- One of two stub pins on which a robot's spring balancer swings.
- Datum: outer face of the iron support; depths run inward.
- Support: 50 mm bore, 57 deep. Four M6 threads on a 76 circle at 45° in the outer face.
- Needle bearing: inner ring with 40 mm bore, from 61 to 83 deep, with an oil hole at 72. It must be greased from outside through an M10 × 1 nipple.
- Bronze thrust washer: 40 × 60 × 2, between support and bearing, with 0.4 mm of play.
- Springs move beyond 90 deep.
- Radial load: 13.4 kN at the bearing, with slow swinging.
- The pin goes in from outside, last of all. Clay dust.
- 3,000 a year.

Because it enters from outside, the pin steps down inward: a 100 mm head, a 49.96 mm shank and a 40 mm journal. Four cap screws, sunk 6 mm into the 10 mm head, hold it against turning and creeping out. The shank's end at 58.6 backs the thrust washer and leaves its 0.4 mm of play.

The journal is a short cantilever. The load acts 13.4 mm from the step: 13,400 × 0.0134 = 180 N m over 6,280 mm³, or 29 MPa. The bearing's bore, not strength, sets the 40 mm.

An 8 mm hole runs in from the nipple thread. A 4 mm cross hole meets it at 72 and feeds a groove 6 mm wide, so grease finds the ring's oil hole at any angle. The pin is turned from 42CrMo4, ground at its fits and blackened.

The journal is ground to 40 k5 (+0.002 to +0.013): the ring's bore is 40 mm or up to 0.012 less, so a bare 40 mm could leave it no grip at all. Nothing backs the ring on the inside, so a loose one can wander toward the springs, and a tight journal pushed in warm drives the ring ahead of it. The pin therefore goes in chilled by 100 °C: it then shrinks 0.04 mm, against 0.025 mm of interference at most, and grips the ring as it warms.

CAD program (FreeCAD, mm):

```python
"""Pivot pin. The support's outer face is z = 0 and z points outward, so depths are negative."""

import FreeCAD as App
import Part
from FreeCAD import Vector
from math import cos, radians, sin, tan

FRONT = Vector(1, 0, 0)
UP = Vector(0, 0, 1)
LEAD_IN = 0.8
SLIP = 0.04  # clearance of a pilot, taken off the spigot
DRILL_POINT = 140
CLEAR = {4: 4.5, 5: 5.5, 6: 6.6, 8: 9, 10: 11, 12: 13.5, 16: 17.5, 20: 22}
HEAD = {4: (7, 3), 5: (8.5, 4), 6: (10, 5), 8: (13, 6), 10: (16, 8), 12: (18, 10), 16: (24, 14), 20: (30, 17)}  # ISO 4762: head, socket


def turned(profile):
    """A solid of revolution about the z axis, through (r, z)."""
    points = [Vector(r, 0, z) for r, z in profile]
    face = Part.Face(Part.makePolygon(points + points[:1]))
    return face.revolve(Vector(0, 0, 0), UP, 360)


def drilled(at, out, *steps):
    """The room of a hole that opens toward `out`; steps are (diameter, depth) from the mouth."""
    profile, top = [(0, 0)], 0
    for d, depth in steps:
        profile += [(d / 2, -top), (d / 2, -depth)]
        top = depth
    point = d / 2 / tan(radians(DRILL_POINT / 2))
    tool = turned(profile + [(0, -top - point)])
    tool.Placement = App.Placement(at, App.Rotation(UP, out))
    return tool


def bolted(at, out, size, depth, head):
    """A clearance hole for a cap screw, counterbored `head` deep."""
    return drilled(at, out, (HEAD[size][0] + 2, head), (CLEAR[size], depth + 1))


def tapped(at, out, size, depth, pitch):
    return drilled(at, out, (size, depth), (size - pitch, depth + 2 * pitch))


def polar(r, angle, z):
    return Vector(r * cos(radians(angle)), r * sin(radians(angle)), z)


NA4908 = (40, 62, 22)

PIN_D, PIN_HEAD, PIN_HEAD_T, PIN_SHANK, PIN_CIRCLE = 50, 100, 10, 61, 76
THRUST_T = 2
THRUST_PLAY = 0.4
PIN_END = -PIN_SHANK - NA4908[2]
PIN_SHOULDER = THRUST_T + THRUST_PLAY - PIN_SHANK
# The journal is drawn at its nominal 40 and ground to k5, +0.002 to +0.013; the pin goes in chilled
JOURNAL_R = NA4908[0] / 2
SPIGOT_R = (PIN_D - SLIP) / 2
PIVOT_PIN_OUTSIDE = [
    (0, PIN_END),
    (JOURNAL_R - LEAD_IN, PIN_END),
    (JOURNAL_R, PIN_END + LEAD_IN),
    # grease groove
    (JOURNAL_R, -PIN_SHANK - 14),
    (JOURNAL_R - 1, -PIN_SHANK - 14),
    (JOURNAL_R - 1, -PIN_SHANK - 8),
    (JOURNAL_R, -PIN_SHANK - 8),
    (JOURNAL_R, PIN_SHOULDER),
    (SPIGOT_R, PIN_SHOULDER),
    (SPIGOT_R, 0),
    (PIN_HEAD / 2, 0),
    (PIN_HEAD / 2, PIN_HEAD_T - LEAD_IN),
    (PIN_HEAD / 2 - LEAD_IN, PIN_HEAD_T),
    (0, PIN_HEAD_T),
]
PIN_TOP = Vector(0, 0, PIN_HEAD_T)
PIN_BOLTS = [bolted(polar(PIN_CIRCLE / 2, a, PIN_HEAD_T), UP, 6, PIN_HEAD_T, 6) for a in (45, 135, 225, 315)]
PIN_GREASE = [tapped(PIN_TOP, UP, 10, 8, 1), drilled(PIN_TOP, UP, (8, PIN_HEAD_T + PIN_SHANK + 15))]
PIN_CROSS_HOLE = drilled(Vector(JOURNAL_R, 0, -PIN_SHANK - 11), FRONT, (4, 19))

pin = turned(PIVOT_PIN_OUTSIDE)
for tool in [*PIN_BOLTS, *PIN_GREASE, PIN_CROSS_HOLE]:
    pin = pin.cut(tool)

result = pin.removeSplitter()
Part.show(result)
```
